Each left wheel of a street robot needs a mudguard, and one design should serve front and rear: two a robot, 60 a year.

Datum: the wheel's axis and mid-plane. The tyre has 165 mm radius and is 96 mm wide. The guard should catch spray from about axle height behind the wheel to just past the top. It bolts to a flat stay whose face is 62 mm inboard, by two M5 screws at 136 mm radius, 28 degrees apart. Their middle lies 90 degrees up from the rear horizontal at the back wheel and 77 at the front. Screws come from the stay's side.

The body skirt's inner face is 45 mm outboard, and its edge comes within 192 mm of the rear axle. The back wheel rises 23 mm. A front wheel rises up to 44 mm, as its axle rolls too, and the skirt's edge there is 211 mm from the axle. The guard must not hit the skirt. Front guards steer with the wheel, by up to 37 degrees with the tail inward about a kingpin 55 mm inboard. They must then pass under the frame's upper rail, whose outer face is 111 mm inboard of the straight wheel's mid-plane and whose underside is 172 mm above the axle at rest. Stay within 185 mm radius. Wet, gritty, sometimes kicked.

The guard is a curved shell with a thick fixing tab and odd cut-outs, in small numbers, so it is printed in PA12 and painted. PA12 also gives under a kick.

It covers 108 degrees of arc, with walls of 3 mm. The crown is 174.8 mm in radius outside, which leaves 6.8 mm between its wall and the tyre; inboard the wall stands 5 mm from it.

When the back wheel rises 23 mm the crown reaches 198 mm, beyond the skirt's edge at 192. At the front a rise of 44 mm takes it to 219 mm, beyond the edge at 211. So over the top of the wheel the outer side is cut back to 29 mm from the mid-plane, and it passes 16 mm inside the skirt. Behind the wheel it keeps its full 54 mm outboard.

Inboard, the crown runs down to the tip as far as 45 mm from the mid-plane; only the side wall beyond that is cut back, up to 66 mm above the tip. So at the back wheel the inner half of the tread is covered from 15 mm above the axle. With the whole inner half of the tail cut back as far as the side wall, cover would begin only 79 mm above the axle, not at about axle height as asked.

The tab is 9 mm thick and reaches the stay's face. Two blind 6 mm holes take threaded inserts from inboard, so no screw head or tip faces the tyre. As both holes lie on one radius, the same guard fits at either angle.

The part in CadQuery (millimetres):

```python
"""Fender left. A crowned arc about Y, from +x upward; at its tail the inner side wall is cut back.

The origin is the wheel's centre; x runs rearward, y inboard, z up. It is drawn 5 degrees below its place at the back wheel, and 8 above its place at the front.
"""

from math import cos, radians, sin, tan
import cadquery as cq

TYRE_R = 165
FENDER_R, FENDER_W, FENDER_WALL, FENDER_ARC = 177, 108, 3, 108
FENDER_TUCK = 29
FENDER_HOLES, FENDER_HOLE_R, FENDER_TAB = (71, 99), 136, 8
FENDER_SHOULDER, FENDER_LIP = (163, 56, 27), 140  # the inboard shoulder follows the tyre, and passes under the upper rail at full lock and bump


def across(x):
    """Workplane at x: y to the right, z up."""
    return cq.Workplane("YZ", origin=(x, 0, 0))


def along(y):
    """Workplane at y: x to the right, z up; it faces left."""
    return cq.Workplane("XZ", origin=(0, y, 0))


def polar(r, angle, centre=(0, 0)):
    return centre[0] + r * cos(radians(angle)), centre[1] + r * sin(radians(angle))


def outline(plane, points):
    """A closed wire on a workplane through corners (u, v), or (u, v, radius) where they are rounded."""
    spots = [cq.Vector(*p[:2]) for p in points]
    for k, (here, point) in enumerate(zip(spots, points)):
        back, on = ((spots[j % len(spots)] - here).normalized() for j in (k - 1, k + 1))
        half, r = back.getAngle(on) / 2, point[2] if len(point) > 2 else 0
        start, end = here + back * (r / tan(half)), here + on * (r / tan(half))
        plane = plane.lineTo(start.x, start.y) if k else plane.moveTo(start.x, start.y)
        if r:
            middle = here + (back + on).normalized() * (r / sin(half) - r)
            plane = plane.threePointArc((middle.x, middle.y), (end.x, end.y))
    return plane.close()


w, t = FENDER_W / 2, FENDER_WALL
shoulder, side, corner = FENDER_SHOULDER
low, high = FENDER_HOLE_R - 12, FENDER_HOLE_R + 10

outside = [(TYRE_R + 1, -w), (FENDER_R - 7, 4 - w, 6), (FENDER_R + 1.5, 0, 160), (shoulder, side, corner), (FENDER_LIP, side)]
inside = [(TYRE_R + 1, 4 - w), (FENDER_R - 9.8, 5.5 - w, 3), (FENDER_R + 1.5 - t, 0, 157), (shoulder - 2.3, side - t, corner - t), (FENDER_LIP, side - t)]
fender = outline(cq.Workplane("XY"), outside + inside[::-1]).revolve(FENDER_ARC, (0, 0, 0), (0, -1, 0))

first, last = FENDER_HOLES
tab = [(*polar(low, first - 5), 6), (*polar(low, last + 5), 6), (*polar(high, last + 5), 4), (*polar(high, (first + last) / 2), 100), (*polar(high, first - 5), 4)]
fender = fender.union(outline(along(w + FENDER_TAB), tab).extrude(FENDER_TAB + 1))  # screwed from inboard, so that no head faces the tyre
holes = along(w + FENDER_TAB).pushPoints([polar(FENDER_HOLE_R, a) for a in FENDER_HOLES]).circle(6 / 2).extrude(FENDER_TAB)
fender = fender.cut(holes)

tail = [(w + 5, 66), (45, 66, 8), (45, 0, 6), (26 - w, 0, 6), (-w - 5, 22), (-w - 5, -9), (w + 5, -9)]
fender = fender.cut(outline(across(120), tail).extrude(70))  # the crown covers the tread down to the tip
tuck = [(-FENDER_R, -w - 1), (122, -w - 1), (56, -FENDER_TUCK, 100), (-FENDER_R, -FENDER_TUCK)]
fender = fender.cut(outline(cq.Workplane("XY"), tuck).extrude(FENDER_R + 5))

result = fender
```
